The seat of a weight bench tilts up at the front and must catch by itself at 0, 9 and 18 degrees. This part hangs from the seat and rests on a latch bar. Positions are from the hinge axis, with the seat level.
- It is welded under a flat plate whose underside is 8.65 mm above the axis, from 57 to 267 mm ahead.
- The bar crosses its path. The bar's front face is 215.8 mm ahead and its top 47.6 mm below the axis. Here it is 9.53 mm thick and 9.5 mm deep.
- A spring pulls the bar forward. It can be pushed about 20 mm rearward, where it meets a stop.
- Raising the seat must push the bar aside; the seat must never lift clear of it.
- Load on the bar: up to 8.8 kN.
- It passes beside a beam; 2,000 a year.

Three notches 9 degrees apart, on one flat plate, give the three settings. I laser cut it from 6.35 mm S355. Each notch has a level edge that sits on the bar's top and a 10 mm upright face that takes the bar's 9.5 mm depth.

In the raised settings the edge is 8 mm long, so 8.8 kN bears on 8 x 6.35 mm at 173 MPa, about half of yield. Small round reliefs in the notch corners keep the bar's edge from riding on a radius.

Below each of the first two notches a 48 degree ramp, 25.5 mm long, pushes the bar about 11 mm rearward as the seat rises. That is within its 20 mm. The last ramp is a 46 mm tail at 37 degrees. At the bar it reaches some 24 mm rearward, more than the bar can retreat, so the seat stops there. The front edge is an arc of 260 mm radius about the hinge.

CAD program (CadQuery, mm):

```python
"""Ratchet sector. Drawn about the hinge. Each notch rests on the latch and leaves it by a ramp; the last ramp runs on as a stop."""

from math import asin, cos, degrees, radians, sin
import cadquery as cq

DEEP = 50.8
THICK = 6.35
BEAM_Z = 329
BEAM_TOP = BEAM_Z + DEEP / 2
HINGE_X, HINGE_Z = 343, 420
SEAT_Z = 15
SECTOR_R = 260
SECTOR_REAR = -180
SECTOR_END = 37.5
TAIL = 46
TAIL_RAMP = 37
SEAT_STEP, SEAT_NOTCHES, TOOTH, RAMP, RAMP_L = 9, 3, 8, 48, 25.5
LATCH_X = 132
LATCH_H = 18
LATCH_T = 9.53
NECK_H = 9.5
RELIEF_R = 1.5


def polar(r, angle):
    return cq.Vector(r * cos(radians(angle)), r * sin(radians(angle)))


def turn(p, angle):
    c, s = cos(radians(angle)), sin(radians(angle))
    return (p.x * c - p.y * s, p.x * s + p.y * c)


root = cq.Vector(LATCH_X - LATCH_T / 2 - HINGE_X, BEAM_TOP + LATCH_H - HINGE_Z)
heel, top = root - cq.Vector(0, NECK_H + 0.5), SEAT_Z - THICK
start = 180 - degrees(asin(top / SECTOR_R))
end = 180 + SECTOR_END
rim_start = turn(cq.Vector(SECTOR_R, 0), start)
rim_middle = turn(cq.Vector(SECTOR_R, 0), (start + end) / 2)
rim_end = turn(cq.Vector(SECTOR_R, 0), end)

outline = cq.Workplane("XY").moveTo(*rim_start).lineTo(SECTOR_REAR, top)
for k in range(SEAT_NOTCHES):
    tip = root + cq.Vector(TOOTH, 0) if k else cq.Vector(SECTOR_REAR, root.y)
    toe = heel + (polar(RAMP_L, -RAMP) if k < SEAT_NOTCHES - 1 else polar(TAIL, -TAIL_RAMP))
    angle = k * SEAT_STEP
    outline = (
        outline.lineTo(*turn(tip, angle))
        .lineTo(*turn(root, angle))
        # reliefs for the latch's edge
        .threePointArc(
            turn(root - cq.Vector(RELIEF_R, RELIEF_R), angle),
            turn(root - cq.Vector(0, 2 * RELIEF_R), angle),
        )
        .lineTo(*turn(heel, angle))
        .lineTo(*turn(toe, angle))
    )

sector = (
    outline.lineTo(*rim_end)
    .threePointArc(rim_middle, rim_start)
    .close()
    .extrude(THICK)
    .edges("<Y")
    .fillet(25)
    .edges(">X")
    .fillet(1.5)
)

result = sector
```
